- Tilts ±120° between the two cheeks of a robot's forearm, and carries the drive that turns the tool.
- Datum: tilt axis and middle plane. The cheeks' inner faces are 30.5 to either side; the back of the gap is 46 behind the axis.
- Bearings on the tilt axis: 50 × 62 × 6 left, 30 × 42 × 7 right, their outer faces at 29.5.
- From the left: the tilt gear's flexible cup, Ø35.4, whose Ø23 boss seats 13 left of the middle plane, with six holes for M4 on Ø17 and two Ø3 pins on Ø18.5. The Ø11 pilot of its clamp ring passes through the boss and 1.5 into the body.
- From the right: a bevel gear, 20 teeth, module 0.8, meshing with one on the tool axis.
- Tool axis: straight ahead. Gear ring Ø52, its back 33 ahead, with six M3 on Ø46; gear case skirt Ø54; two 6 × 19 × 6 bearings behind the ring, with a 1 mm keeper plate between the ring and the bearings.
- Peak torque 23 N m about the tilt axis and 16 N m about the tool axis; 150 N at the tool flange, 80 ahead.
- End stop: a padded pin, Ø9, in the right cheek, 24 behind and 14 above the tilt axis. It reaches in to 24 from the middle plane.
- Zero mark: with the tool axis straight ahead, a Ø3 gauge pin passes through the right cheek and 5 into the body, 26 ahead of the tilt axis and 15 below it.
- 1,000 a year.

Six precise seats on two crossing axes want one rigid piece that is milled in few set-ups. A356 is gravity die cast near to shape without sand cores, heat treated to T6 and milled in three set-ups.

The body is a barrel of Ø75 × 59, with a Ø58 nose that ends 44 ahead of the axis. The barrel turns with 1 mm at each cheek and 8.5 mm to the back of the gap. Outside the large bearing 5.7 mm of metal remains, but straight ahead only 1.0 mm, where its seat, 31.0 in radius, passes the floor of the gear ring's seat, 32 ahead. That web spans only 2.5 mm between solid metal. Round the gear case skirt 2 mm remains.

The bevel gear takes the room behind one of the six places on the Ø17 circle, so that one stays blank. Five M4 at 4.5 kN hold 5 × 4,500 × 0.15 × 0.0085 = 29 N m by friction, above the 23 N m peak, with the pins beside them.

A curved groove in the right face, at radius 28, takes a padded stop pin that touches just past the travel.

The model, in build123d:

```python
"""Wrist body. J5 is the tilt axis and J6 the tool axis; x points ahead, y to the left and z up."""

import math
from collections import namedtuple
from functools import cache
from types import SimpleNamespace
from build123d import *

LIMITS = {"J1": (-170, 170), "J2": (-100, 135), "J3": (-119, 166), "J4": (-190, 190), "J5": (-120, 120), "J6": (-360, 360)}
DRAFT = 1.5
STOCK = 2
CORE_R = 3
LEAN = math.tan(math.radians(DRAFT))
BOND = 0.03
LEAD_IN = 0.4
SHIM = 0.5
WRIST_R, WRIST_W, NOSE_D, NOSE_X = 37.5, 59, 58, 44
METRIC = {2: (0.4, 2.4, 3.8, 0, 0, 1.5), 2.5: (0.45, 2.9, 4.5, 4.7, 1.4, 2), 3: (0.5, 3.4, 5.5, 5.7, 1.65, 2.5), 4: (0.7, 4.5, 7, 7.6, 2.2, 3), 5: (0.8, 5.5, 8.5, 9.5, 2.75, 4),
          6: (1, 6.6, 10, 10.5, 3.3, 5), 8: (1.25, 9, 13, 14, 4.4, 6)}
PITCH, CLEAR = ({m: row[k] for m, row in METRIC.items()} for k in (0, 1))
J5_LEFT = (50, 62, 6)
J5_RIGHT = (30, 42, 7)
B626 = (6, 19, 6)
CUP_PIN = 3
J5_OVERRUN = 2
BUFFER_D = 9
BUFFER_H = 6
ZERO_PIN, ZERO_DEPTH = 3, 5
ZERO_AT = {"J1": (47, 157.5), "J4": (37, 135), "J5": (30, -30), "J6": (24, 195)}  # radius and angle of the gauge pin's hole at each axis; this body has that of J5


class Gear(SimpleNamespace):
    """A strain wave cup set. z runs from the back of its circular spline toward the output."""

    def housed(self):
        self.seat = self.length + 4
        self.back, self.front = self.seat - SHIM, self.seat + self.bearing[2]
        self.rim, self.head, self.face, self.out = self.front + 2, self.front + 5, self.front + 9, self.front + 11
        self.case_d, self.case_pcd = self.od + 13 + self.case_m, self.od + 9
        self.track, self.room_r = (self.case_d + self.gap) / 2, self.case_d / 2 + self.gap
        self.rim_d = self.case_pcd + METRIC[self.case_m][2] + 2.5
        self.out_track = self.rim_d / 2 + 7
        self.groove_d, self.dog_ring = self.case_d - 5, (self.case_d - 7, self.seal + 2)
        self.outer_shim, self.inner_shim = (self.bearing[1] - 0.1, self.bearing[1] - 8, SHIM), (self.bearing[0] + 6, self.bearing[0] + 0.1, SHIM)
        return self

    def but(self, **sizes):
        return Gear(**vars(self) | sizes)


SIZE14 = Gear(size=14, od=50, w=6, pcd=44, n=6, m=3, cup=35.4, length=23.5, boss=23, boss_t=2.5, bore=11, boss_pcd=17, boss_n=6, boss_m=4, pins=2, pin_pcd=18.5, pin_at=90, pin_l=8,
              clamp=16, hub=14, shaft=6, key=0)
SIZE14_J6 = SIZE14.but(od=52, pcd=46)  # its circular spline is ordered 2 larger, so that the screws pass outside the output bearing
J5_Y = 36.5
J6_X = 33
J6_SKIRT_D = 54
J5_PILOT_L = 1.5  # short, so that the threads beside it lie in solid metal
CUP_ROOM = 38  # least housing bore for a size 14 cup
CUP_RELIEF = (CUP_ROOM, 26, 0.6)  # lets the bottom of the J5 flexspline breathe


def polar(r, angle):
    return r * math.cos(math.radians(angle)), r * math.sin(math.radians(angle))


def shape(points, radius=0):
    """A closed outline through points, its corners rounded."""
    area = sum(a[0] * b[1] - b[0] * a[1] for a, b in zip(points, points[1:] + points[:1]))
    with BuildSketch() as sketch:
        Polygon(*(points if area > 0 else points[::-1]), align=None)
        if radius:
            fillet(sketch.vertices(), radius)
    return sketch.sketch


def panel(x0, x1, y0, y1, radius=0):
    return shape([(x0, y0), (x1, y0), (x1, y1), (x0, y1)], radius)


def drum(rows, x=0, z=0):
    """A round body along y through rows (y, radius)."""
    with BuildPart() as body:
        revolve(shape([(0, rows[0][0]), *[(r, y) for y, r in rows], (0, rows[-1][0])]), Axis.Y)
    return Pos(x, 0, z) * Rot(0, 200, 0) * body.part


def column(rows, x=0, y=0):
    """A round body along z through rows (z, radius)."""
    with BuildPart() as body:
        revolve(Plane.XZ * shape([(0, rows[0][0]), *[(r, z) for z, r in rows], (0, rows[-1][0])]), Axis.Z)
    return Pos(x, y, 0) * Rot(0, 0, 180) * body.part


def tube(outside, bore, z0, z1, edge=0):
    with BuildPart() as body:
        revolve(Plane.XZ * panel(bore / 2, outside / 2, z0, z1), Axis.Z)
        if edge:
            chamfer(body.edges().filter_by(GeomType.CIRCLE), edge)
    return body.part


def rounded(body, radius=CORE_R):
    """The body with the rims of its flat ends rounded, as a core has them."""
    ends = [face for face in body.faces().filter_by(GeomType.PLANE) if any(e.geom_type != GeomType.LINE for e in face.edges())]
    return body.fillet(radius, [edge for face in ends for edge in face.outer_wire().edges()])


def joint_edges(builder):
    """The edges in which the body just added meets the rest."""
    return [e for e in builder.edges(Select.NEW) if e.geom_type not in (GeomType.LINE, GeomType.CIRCLE)]


def ring(count, pcd, z, start=0):
    return [(*polar(pcd / 2, start + 360 * k / count), z) for k in range(count)]


def zero_hole(at, z, out, depth=ZERO_DEPTH):
    return Holes("zero pin", "ream", [(*polar(*at), z)], out, ZERO_PIN, depth)


def boss_circle(g, z):
    return ring(g.boss_n, g.boss_pcd, z)


def pin_circle(g, z):
    return ring(g.pins, g.pin_pcd, z, g.pin_at)


def pin_holes(g, z):
    """For the flexspline's pins, in a face at z."""
    return Holes("flexspline pins", "ream", pin_circle(g, z), DOWN, CUP_PIN, round(g.length - g.boss_t + g.pin_l + 0.4 - z, 1))


def j6_circle(z):
    return ring(SIZE14_J6.n, SIZE14_J6.pcd, z)


def spot(place, *point):
    return tuple(round(v, 4) for v in (place * Pos(*point)).position)


def way(place, *direction):
    return tuple(round(v, 7) for v in (place * Pos(*direction)).position - place.position)


def cutter(holes):
    """The room that one of these holes takes, from its mouth down."""
    r, depth = holes.d / 2, holes.depth
    pointed = lambda r, z: [(r, -z), (0, -z - 0.364 * r)]
    if holes.kind == "tap":
        core = r - PITCH[holes.d] / 2
        below = [(r, -depth), (core, -depth), *pointed(core, depth + 2 * PITCH[holes.d])]
    elif holes.kind == "ream":
        below = [(r, -depth), (r - 0.1, -depth), *pointed(r - 0.1, depth + 0.6)]
    elif holes.kind == "cone":
        below = [(r, -depth), (0, -depth - 0.6 * r)]
    else:
        below = pointed(r, depth) if holes.kind == "drill" else [(r, -depth), (0, -depth)]
    mouth = [(r + LEAD_IN, holes.over), (r + LEAD_IN, 0), (r, -LEAD_IN)] if holes.kind == "seat" else [(r, holes.over), (r, 0)]
    with BuildPart() as room:
        revolve(Plane.XZ * shape([(0, holes.over), *mouth, *below]), Axis.Z)
    return room.part


def sink(table):
    """Cuts each row of holes from the part that is being built."""
    for holes in table:
        room = cutter(holes)
        add([Plane(mouth, z_dir=holes.out).location * room for mouth in holes.mouths], mode=Mode.SUBTRACT)


def arc_slot(r, start, end, width):
    with BuildSketch() as sketch:
        SlotArc(Edge.make_three_point_arc(*(polar(r, a) for a in (start, (start + end) / 2, end))), width)
    return sketch.sketch


def curved(slot):
    with BuildPart() as room:
        extrude(Plane.XY.offset(slot.z0) * arc_slot(slot.r, slot.start, slot.end, slot.width), amount=slot.z1 - slot.z0, dir=UP)
    return slot.place * room.part


def moved(place, table):
    return [holes._replace(mouths=[spot(place, *p) for p in holes.mouths], out=way(place, *holes.out)) for holes in table]


Holes = namedtuple("Holes", "name kind mouths out d depth over", defaults=[0.2])
Slot = namedtuple("Slot", "name place r start end width z0 z1")
UP = (0, 0, 1)
DOWN = (0, 0, -1)
LEFT = (0, 1, 0)
RIGHT = (0, -1, 0)
AHEAD = (1, 0, 0)
TO_RIGHT = Rot(90, 0, 0)
TO_FRONT = Rot(0, 90, 0)
J5_AT, J6_AT = Pos(0, J5_Y, 0) * TO_RIGHT, Pos(J6_X, 0, 0) * TO_FRONT


@cache
def wrist_outside():
    half = WRIST_W / 2 + STOCK
    with BuildPart() as wrist:
        add(drum([(-50, WRIST_R - 50 * LEAN), (0, WRIST_R), (50, WRIST_R - 50 * LEAN)]))
        with BuildSketch(Plane.YZ):
            Circle(NOSE_D / 2)
        extrude(amount=NOSE_X + STOCK)
        fillet(joint_edges(wrist), 5)
        Box(200, 2 * half, 200, mode=Mode.INTERSECT)
    return wrist.part


J5_STOP_R, J5_STOP_AT = 28, 150


def j5_cup_screws(z):
    """The place over the bevel gear stays blank. Five screws, each 2 d deep, hold 29 N m by friction, beside the two pins."""
    return boss_circle(SIZE14, z)[1:]


WRIST_SLOTS = [Slot("stop groove", TO_RIGHT, J5_STOP_R, *(J5_STOP_AT + a + k * J5_OVERRUN for a, k in zip(LIMITS["J5"], (-1, 1))), BUFFER_D + 1, WRIST_W / 2, WRIST_W / 2 - BUFFER_H)]
WRIST_HOLES = [
    Holes("left bearing seat", "seat", [(0, WRIST_W / 2, 0)], LEFT, J5_LEFT[1] + BOND, J5_LEFT[2]),
    Holes("left ring relief", "flat", [(0, WRIST_W / 2 - J5_LEFT[2], 0)], LEFT, 58, 0.6),
    *moved(J5_AT, [Holes("cup room", "flat", [(0, 0, 13.6)], DOWN, CUP_RELIEF[0], SIZE14.length - 13.6), Holes("clamp ring pilot", "ream", [(0, 0, SIZE14.length)], DOWN, SIZE14.bore, J5_PILOT_L + 0.5),
                   pin_holes(SIZE14, SIZE14.length), Holes("flexspline screws", "tap", j5_cup_screws(SIZE14.length), DOWN, SIZE14.boss_m, 11.5)]),
    Holes("right bearing seat", "seat", [(0, -WRIST_W / 2, 0)], RIGHT, J5_RIGHT[1] + BOND, J5_RIGHT[2]),
    Holes("right ring relief", "flat", [(0, J5_RIGHT[2] - WRIST_W / 2, 0)], RIGHT, 38, 0.6), *moved(TO_RIGHT, [zero_hole(ZERO_AT["J5"], WRIST_W / 2, UP)]),
    Holes("J6 case seat", "seat", [(NOSE_X, 0, 0)], AHEAD, J6_SKIRT_D, 8),
    *moved(J6_AT, [Holes("circular spline seat", "far seat", [(0, 0, 3)], UP, SIZE14_J6.od, 4), Holes("input bearing seat", "seat", [(0, 0, -1)], UP, B626[1], 2 * B626[2]),
                   Holes("bevel way", "cone", [(0, 0, -13)], UP, 17.5, 13.6), Holes("J6 case screws", "tap", j6_circle(-1), UP, 3, 9.4)])]


@cache
def wrist_rooms():
    """The bevel gears' room, and what is cored out of the J5 drive's side and of the nose."""
    return [rounded(drum([(-36, 18), (3, 16.5)])), rounded(drum([(15, 15.5), (25, 16.5), (25.5, 28), (36, 29)])),
            TO_FRONT * rounded(column([(24, 6), (34, 7.5), (34.5, 22), (50, 24)]))]


with BuildPart() as wrist:
    add(wrist_outside())
    add(wrist_rooms()[0], mode=Mode.SUBTRACT)
    extrude(panel(-50, NOSE_X, -WRIST_W / 2, WRIST_W / 2), amount=50, both=True, mode=Mode.INTERSECT)
    sink(WRIST_HOLES)
    add([curved(slot) for slot in WRIST_SLOTS], mode=Mode.SUBTRACT)
    add(J5_AT * tube(*CUP_RELIEF[:2], SIZE14.length, SIZE14.length + CUP_RELIEF[2]), mode=Mode.SUBTRACT)

result = wrist.part
```
